We build our own small servo motors from frameless kits, 240 a year, and need the case. Its front face bolts to a coupling housing with a 17 recess and four M2.5 clearance holes on a 22 circle.

Inside go a stator 36 across with a 48 stack and winding heads 33 across and 6 long at each end, and a rotor that runs 0.5 clear of it on a 10 mm shaft with 8 mm ends. The front bearing is a 688 (8 x 16 x 5); it must be free to slide on a wave washer that is 0.5 thick when pressed. The rear shield closes the case 85 behind the front face with a spigot 35.96 across and 8 long. That spigot has two opposite radial M3 threads, 4.5 from the case's end. Seen from the rear, they stand 15° anticlockwise from two of the M2.5 holes, so that the shield's cable hole comes midway between two of those holes. Some of these motors slide into a 43 bore. Peak torque is 0.9 Nm.

A gap of 0.5 mm round the rotor means that stator and bearing must share one axis. I turn the case from 6061 bar and bore both seats in one chucking, from the rear.

The outside is 42.9, to slide into the 43 bore. The stator's bore is 36, leaving a wall of 3.45 that also leads its heat away. It stops at a shoulder 18 from the front, where the bore drops to 34: the stack lands there and the winding head still fits in front. The stator is bonded in.

The bearing seat is 16 and 5.5 deep, the bearing's width plus the pressed washer. A small undercut, 16.2 across, lets the washer lie flat to its full width. In front a 16.96 spigot, 1.5 long, centres the motor, and the M2.5 threads go through the 8 mm floor. Two countersunk holes take the shield's screws.

CAD program (CadQuery, mm):

```python
"""Motor housing."""

import math
import cadquery as cq

MOTOR_D = 43
MOTOR_L = 85
STATOR_D = 36
STACK = (18, 66)
MOTOR_FLOOR = 8
SHIELD_START = 77
MOTOR_PILOT, MOTOR_BEARING_D, MOTOR_BEARING_W = 17, 16, 5
FIT = 0.04  # slip fit, taken off the shaft
LEAD_IN = 0.5
FLOAT = 0.5  # end play of a floating bearing
WASHER_SEAT, RELIEF_D, RELIEF_W = MOTOR_FLOOR - MOTOR_BEARING_W - FLOAT, 16.2, 0.7  # a wave washer's flat floor and its undercut

START = -1.5
PILOT_R = (MOTOR_PILOT - FIT) / 2
OUTER_R = (MOTOR_D - 0.1) / 2
BORE_R = 12 / 2
BEARING_R = MOTOR_BEARING_D / 2
STATOR_R = STATOR_D / 2

profile = [
    # outside, upward
    (PILOT_R - LEAD_IN, START),
    (PILOT_R, START + LEAD_IN),
    (PILOT_R, 0),
    (OUTER_R - LEAD_IN, 0),
    (OUTER_R, LEAD_IN),
    (OUTER_R, MOTOR_L - LEAD_IN),
    (OUTER_R - LEAD_IN, MOTOR_L),
    # stator bore, downward
    (STATOR_R + LEAD_IN, MOTOR_L),
    (STATOR_R, MOTOR_L - LEAD_IN),
    (STATOR_R, STACK[0]),
    (STATOR_R - 0.7, STACK[0]),
    (STATOR_R - 1, STACK[0] - 0.3),
    (STATOR_R - 1, MOTOR_FLOOR),
    # 688, H7, floating on a wave washer
    (BEARING_R + LEAD_IN, MOTOR_FLOOR),
    (BEARING_R, MOTOR_FLOOR - LEAD_IN),
    (BEARING_R, WASHER_SEAT + RELIEF_W),
    (RELIEF_D / 2, WASHER_SEAT + RELIEF_W),
    (RELIEF_D / 2, WASHER_SEAT),
    # shaft passage
    (BORE_R, WASHER_SEAT),
    (BORE_R, START + LEAD_IN),
    (BORE_R + LEAD_IN, START),
]
housing = cq.Workplane("XZ").polyline(profile).close().revolve(360, (0, 0), (0, 1))

# Motor screws: M2.5, tapped through the floor
motor_screws = cq.Workplane("XY").polarArray(22 / 2, 45, 360, 4).circle(2.5 / 2).extrude(MOTOR_FLOOR)
housing = housing.cut(motor_screws)

# Shield screws: M3, countersunk from outside
WIDE, GRIP = 3.4, 3.1
THICK = (MOTOR_D - STATOR_D) / 2
RIM = 1.12 * 3 + THICK - GRIP
for angle in (150, 330):
    x, y = math.cos(math.radians(angle)), math.sin(math.radians(angle))
    outward = cq.Plane(
        origin=(MOTOR_D / 2 * x, MOTOR_D / 2 * y, SHIELD_START + 3.5),
        xDir=(0, 0, 1),
        normal=(x, y, 0),
    )
    housing = (
        housing.copyWorkplane(cq.Workplane(outward))
        .pushPoints([(0, 0)])
        .cskHole(WIDE, 2 * RIM, 90, depth=THICK + 1)
    )

result = housing
```
